A lift column on a robot's deck must not rock when an arm reaches forward and tips it with about 200 N m. Design the brace for one flank; two share the load, and 200 a year are needed. Measure from the column's back face and the deck's top. The column's side is flat from 0 to 80 mm forward, with M6 threads at (10, 65), (10, 135) and (71, 135). Its foot plate, 15.9 mm thick and flush with that side, has M6 threads 7.9 mm up, at -8, 105 and 160 mm forward. Two 3 mm cables cross the brace's plane 96 mm forward and 51 to 55 mm up. A carriage with its guide blocks passes above 166 mm, and a cover leaves 11 mm beside the column.

The column and its foot share one flat side, so a flat plate screwed across both is the shortest path for the load. I cut it by laser from 6.35 mm 6061-T6. It needs no bends, and with plain holes the same piece serves both flanks.

Each brace takes 100 N m. Over the 168 mm between the outer foot screws that is about 600 N at each end. The three column screws stand closer together, and the lowest of them takes the most, about 890 N. Both are easy for M6. Button heads keep plate and screw together to 9.7 mm of the 11 mm beside the column.

The outline is 195 mm long and tapers toward the top, following the load from the long foot row to the column. It ends about 150 mm above the deck, some 16 mm below the carriage's guide blocks. The window in the middle lets the two cables out sideways and saves a little weight. The brace's lower edge stays half a millimetre above the deck, so the foot alone seats there.

CAD program (CadQuery, mm):

```python
"""Gusset."""

import cadquery as cq

STEEL = 4.76
THIN = 6.35
PLATE = 9.53
HEAVY = 15.88
CLEAR = {2: 2.4, 2.5: 2.9, 3: 3.4, 4: 4.5, 5: 5.5, 6: 6.6, 8: 9}
FRAME_Z = 286
FLOOR_Z = FRAME_Z + STEEL
POST_L = 235
DECK_Z = FLOOR_Z + POST_L + PLATE
GUSSET_SPINE, GUSSET_FOOT = [(-300, 600), (-300, 670), (-239, 670)], (-318, -205, -150)


def gusset_bolts():
    return GUSSET_SPINE + [(y, DECK_Z + HEAVY / 2) for y in GUSSET_FOOT]


def make_gusset():
    """x runs forward and y up; the column's back face lies at x = -310, and the deck's top at y = DECK_Z."""
    window = (
        cq.Workplane("XY")
        .polyline([(-282, 575), (-178, 575), (-236, 652), (-282, 652)])
        .close()
        .extrude(THIN)
        .edges("|Z")
        .fillet(10)
    )
    return (
        cq.Workplane("XY")
        .polyline([(-330, DECK_Z + 0.5), (-135, DECK_Z + 0.5), (-135, 560), (-225, 685), (-312, 685), (-330, 570)])
        .close()
        .extrude(THIN)
        .edges("|Z and (not <Y)")
        .fillet(8)
        .edges("|Z and <Y")
        .fillet(3)
        .cut(window)
        .faces(">Z")
        .workplane(origin=(0, 0, THIN))
        .pushPoints(gusset_bolts())
        .hole(CLEAR[6])
    )


result = make_gusset()
```
